On a gripper's motor shaft, this half of a coupling drives a floating disc, and it also lets a fitter turn the motor by hand. From the motor's face, the 5 mm shaft is 6 mm long, with a flat 2 mm from its axis, and a 22 mm pilot stands 2 mm high round it. The disc lies from 6.3 to 8.9 mm. It is 16 mm across, with four slots 4 mm wide that begin 2.9 mm from the axis; this part uses one opposite pair. The recess round it is 22 mm wide up to 6.8 mm, then 16.8 mm. A 2 mm key comes in radially at 3.5 mm height and can swing about 11° each way. Torque reaches 0.42 N m. The yearly need is 300, and the part runs dry.

The room decides the shape. Between the pilot and the disc there are 4.3 mm, so the body is 4 mm high and sits 0.3 mm above the pilot. It can be 20 mm wide there, and that width serves the hand key: eight notches, 3.2 mm wide, are cut into the rim to a radius of 7.5 mm. The key levers one notch, then catches the next, 45° on.

Two dogs rise 2.4 mm into the disc. At 3.97 mm wide they slide in its slots with 0.03 mm of play. The torque puts 0.42/(2 × 0.00635) = 33 N on each, which is light. They stand between notches, on full metal.

An M2.5 set screw bears on the shaft's flat. It enters at the floor of a notch, so nothing projects. The hub is turned and reamed from stainless 303, which machines well and whose notches stand up to a steel key, and then it is milled.

The model, in CadQuery:

```python
"""Coupling hub. On the motor's shaft, with a set screw on the flat at +x. The notches take the hand release's key.
z = 0 is the hub's underside, 2.3 mm above the motor's face."""

import cadquery as cq

LEAD_IN = 0.3  # at the lower end of the bore
MOTOR_SHAFT_D = 5
COUPLING_H = 4
COUPLING_D = 16
STAR_D, STAR_NOTCHES, STAR_NOTCH_W, STAR_ROOT_R = 20, 8, 3.2, 7.5  # levered on by one notch, the gripper opens by about 2 mm at most
DOG_W, DOG_H, DOG_R, DOG_PLAY, DOGS_AT = 4, 2.4, 4.7, 0.03, 180 / STAR_NOTCHES
SET_SCREW_Z = COUPLING_H / 2


dogs = (
    cq.Workplane("XY", origin=(0, 0, COUPLING_H))
    .polarArray(DOG_R, DOGS_AT, 360, 2)
    .rect(COUPLING_D, DOG_W - DOG_PLAY, centered=(False, True))
    .extrude(DOG_H)
    .intersect(cq.Workplane("XY").circle(COUPLING_D / 2).extrude(COUPLING_H + DOG_H))
)

set_screw = cq.Workplane("YZ", origin=(0, 0, SET_SCREW_Z)).circle(2.5 / 2).extrude(STAR_D)

hub = (
    cq.Workplane("XY")
    .circle(STAR_D / 2)
    .circle(MOTOR_SHAFT_D / 2)
    .extrude(COUPLING_H)
    .faces("<Z")
    .edges(cq.selectors.RadiusNthSelector(0))
    .chamfer(LEAD_IN)
    .polarArray(STAR_D / 2, 0, 360, STAR_NOTCHES)
    .slot2D(STAR_D - 2 * STAR_ROOT_R, STAR_NOTCH_W)
    .cutBlind(COUPLING_H)
    .union(dogs)
    .cut(set_screw)
)

result = hub
```
